Two hardened steel pins, 1.99 mm in diameter, carry the gears of a servo. Each pin end needs something between it and the glass-filled nylon case, which would creep under the bare pin. At stall the worst pin end pushes sideways with about 200 N, and there only 1.65 mm of the pin's length is supported.

The case offers a blind round seat, 3.96 mm in diameter and 1.9 mm deep, with a 0.3 mm lead-in. A gear's end face, 3.3 to 5.1 mm across, turns against this part at up to 3,230 rpm in grease. It must touch here and not on the plastic round the seat. The pin goes in from the gear's side, at three of the four places out of sight.

Each servo takes four, so 800,000 a year.

The bare pin would press on the nylon with 200 / (2 x 1.65) = 61 MPa. A bush 4 mm across spreads the same load. The seat's lead-in and the bush's taper take 0.3 mm each from the 1.9 mm of depth, so it bears on 4 x 1.3 mm, with about 38 MPa. The case can bear that for a short stall; at the servo's rated torque, a third of that at stall, it is 13 MPa, which the case can bear for long.

I turn it from C360 brass bar. Brass cuts fast at 800,000 a year and runs well against a greased gear end.

The outside is 4 mm, knurled, and bites into the 3.96 mm seat; the leading end is tapered over 0.3 mm so that it starts straight. The length is 2 mm, so the face stands 0.1 mm above the seat's rim and the gear turns on brass only. The bore is 2 mm right through, a close slip fit on the pin. Its mouth on the gear's side is countersunk to 2.6 mm so the pin finds its way in.

CAD program (OpenSCAD, mm):

```openscad
// Pin bush.

$fn = 96;

LEAD_IN = 0.3;  // length of the leading end's taper, and how far the bore's mouth widens on each side
GEAR_CHAMFER = 0.1;
BUSH_D = 4;  // over the knurl, which is drawn smooth
BUSH_BORE_D = 2;
BUSH_L = 2;

BUSH_OUTSIDE = [
    [BUSH_D / 2 - 2 * GEAR_CHAMFER, 0],
    [BUSH_D / 2, LEAD_IN],
    [BUSH_D / 2, BUSH_L - GEAR_CHAMFER],
    [BUSH_D / 2 - GEAR_CHAMFER, BUSH_L]
];

BUSH_INSIDE = [
    [BUSH_BORE_D / 2 + LEAD_IN, BUSH_L],
    [BUSH_BORE_D / 2, BUSH_L - LEAD_IN],
    [BUSH_BORE_D / 2, 0]
];

module bush() {
    rotate_extrude()
        polygon(concat(BUSH_OUTSIDE, BUSH_INSIDE));
}

bush();
```
